Rotor shaft of a 750 W servo motor, 60,000 a year. Stations in mm from the output end.

- 0 to 36: output, 19 h6, then a shoulder for hubs. Key 6 x 6 x 25, 3.5 deep, starting at 5. M5 thread, 20 deep.
- 40 to 52: ball bearing, bore 25, inner ring 32 outside. It takes thrust both ways; inward thrust has no stop but the fit.
- 59.2 to 112.1: rotor core between two pressed rings, all of 24 mm bore and fitted from the rear. The core has two opposite tongues, 3.94 wide, reaching in to radius 10.7.
- 115 to 124: ball bearing, bore 15, inner ring 20.4 outside, pressed against a shoulder.
- 124.5 to 131.8: encoder hub on a 1:10 cone, 9 mm at its large end, drawn on by an M3 screw.
- Loads: 392 N across the tip, 147 N along, 8.4 N m, up to 6000 rpm.

Everything but the front bearing and the key goes on from the rear, so the shaft is thickest at a 30 mm collar behind that bearing and steps down both ways. The collar gives the bearing a 2.5 mm shoulder and stops the first ring.

C45 is strong enough: 392 N x 36 mm bends the foot of the 19 mm end with 21 MPa. It is turned from bar in two chuckings, then the fits and the cone are ground between the shaft's own 60 degree centres, so they run true to each other.

The front journal is held to 25.006 to 25.012 mm, because its grip alone resists inward thrust. A 19 mm collar backs the rear bearing and stays inside its 20.4 mm inner ring.

Two opposite keyways, 4 mm wide and 1.5 mm deep, keep the balance. They run out over the smaller rear collar, so the core's tongues slide straight in. The M5 and M3 holes are drilled deeper than their threads.

The model, in build123d:

```python
"""Shaft. Z is its axis and runs toward the encoder; z = 0 is the front bearing's front face, 40 mm from the output end, so a station is z + 40."""

import math
from functools import cache
from build123d import *

ROOT = 0.3
SHAFT_TIP = -40
FRONT_BEARING = (25, 47, 12, 32)  # 6005 with C3 clearance, as both its rings sit tight
REAR_BEARING = (15, 32, 9, 20.4)  # 6002
REAR_BEARING_Z = 75
WAVE_Z = REAR_BEARING_Z + REAR_BEARING[2]
SHEET, SHEETS = 0.35, 134
STACK_START = 22.2
STACK = SHEET * SHEETS
STACK_END = STACK_START + STACK
SHAFT_D, SHAFT_SHOULDER = 19, -4
KEY_W, KEY_L, KEY_DEEP, KEY_FROM_TIP = 6, 25, 3.5, 5
KEY_Z = SHAFT_TIP + KEY_FROM_TIP + KEY_L / 2
KEYWAY_W = KEY_W - 0.02  # P9: the key is a tight fit
END_TAPPED, END_DRILLED = 20, 23
COLLAR_D, CORE_SEAT_D, REAR_COLLAR_D = 30, 24, 19
STUB_D, STUB_START, STUB_END, STUB_TAPER = 9, WAVE_Z + 0.5, 91.8, 0.1  # a 1:10 cone centres and locks the disc's hub
STUB_TAPPED, STUB_DRILLED = 8, 9.5
ROTOR_KEY_W, ROTOR_KEY_DEEP = 4, 1.5  # two, opposite each other for balance
JOURNAL_GRIP = 0.008
BALANCE_T = 3
COLLAR_END = STACK_START - BALANCE_T
CORE_SEAT_END = STACK_END + BALANCE_T + 0.5


def slope(degrees):
    return math.tan(math.radians(degrees))


def outline(corners):
    """A face through corners (x, y) or (x, y, radius)."""
    if sum(a[0] * b[1] - a[1] * b[0] for a, b in zip(corners, [*corners[1:], corners[0]])) < 0:
        corners = corners[::-1]
    with BuildSketch() as sketch:
        with BuildLine():
            FilletPolyline(*[c[:2] for c in corners], radius=[c[2] if len(c) > 2 else 0 for c in corners], close=True)
        make_face()
    return sketch.face()


def revolved(corners):
    """A round body from its half section, corners (r, z) or (r, z, radius)."""
    with BuildPart() as body:
        revolve(Plane.XZ * outline(corners), Axis.Z)
    return body.part


def blind_hole(d, depth, drill, drilled):
    """A reamed or tapped hole down from z = 0, over its deeper pilot hole with a 140 degree point."""
    return revolved([(0, 0), (d / 2, 0), (d / 2, -depth), (drill / 2, -depth), (drill / 2, -drilled), (0, -drilled - drill / 2 / slope(70))])


def across_tooth(y):
    """The plane square to the Y axis, at y from the shaft's axis; its own y runs along the shaft."""
    return Plane.XZ.offset(-y)


def shaft_steps():
    """Each round of the shaft as diameter, from, to."""
    ends = [SHAFT_TIP, SHAFT_SHOULDER, FRONT_BEARING[2], COLLAR_END, CORE_SEAT_END, REAR_BEARING_Z, STUB_START]
    sizes = [SHAFT_D, FRONT_BEARING[0] + JOURNAL_GRIP, COLLAR_D, CORE_SEAT_D, REAR_COLLAR_D, REAR_BEARING[0] + JOURNAL_GRIP]
    return list(zip(sizes, ends, ends[1:]))


def cone(z, stock=0):
    """The point (r, z) on the encoder's cone."""
    return (STUB_D - STUB_TAPER * (z - STUB_START)) / 2 + stock, z


def shaft_profile(ground=(), stock=0):
    """Half section: a lead-in on each step's outer end, a radius in each shoulder. stock is left on the ground steps and on the cone."""
    corners, lead = [], 0.5
    for d, z0, z1 in shaft_steps():
        r = d / 2 + stock * ((d, z0, z1) in ground)
        corners += [(r - lead, z0), (r, z0 + lead)] if z0 < COLLAR_END else [(r, z0, ROOT)]
        corners += [(r, z1 - lead), (r - lead, z1)] if z1 >= COLLAR_END else [(r, z1, 0.8 if z1 == SHAFT_SHOULDER else ROOT)]
    return [*corners, (*cone(STUB_START, stock), ROOT), cone(STUB_END - lead, stock), cone(STUB_END, stock - lead)]


ROTOR_KEY_ENDS = (STACK_START - ROTOR_KEY_W / 2, CORE_SEAT_END + ROTOR_KEY_W)  # it runs out toward the rear


@cache
def make_shaft():
    with BuildPart() as shaft:
        add(revolved([(0, SHAFT_TIP), *shaft_profile(), (0, STUB_END)]))
        with BuildSketch(across_tooth(SHAFT_D / 2 - KEY_DEEP)):
            with Locations((0, KEY_Z)):
                SlotOverall(KEY_L, KEYWAY_W, rotation=90)
        extrude(amount=-KEY_W, mode=Mode.SUBTRACT)
        for side in (1, -1):  # keyways of the rotor core
            with BuildSketch(across_tooth(side * (CORE_SEAT_D / 2 - ROTOR_KEY_DEEP))):
                with Locations((0, sum(ROTOR_KEY_ENDS) / 2)):
                    SlotOverall(ROTOR_KEY_ENDS[1] - ROTOR_KEY_ENDS[0], ROTOR_KEY_W, rotation=90)
            extrude(amount=-side * KEY_W, mode=Mode.SUBTRACT)
        for place, d, tapped, core, deep in ((Pos(0, 0, SHAFT_TIP) * Rot(180, 0, 0), 5, END_TAPPED, 4.2, END_DRILLED), (Pos(0, 0, STUB_END), 3, STUB_TAPPED, 2.5, STUB_DRILLED)):
            with Locations(place):
                add(blind_hole(d, tapped, core, deep), mode=Mode.SUBTRACT)
                add(revolved([(0, 0), (d / 2 + 0.5, 0), (0, -(d / 2 + 0.5) / slope(30))]), mode=Mode.SUBTRACT)  # 60 degree centre
    return shaft.part


result = make_shaft()
```
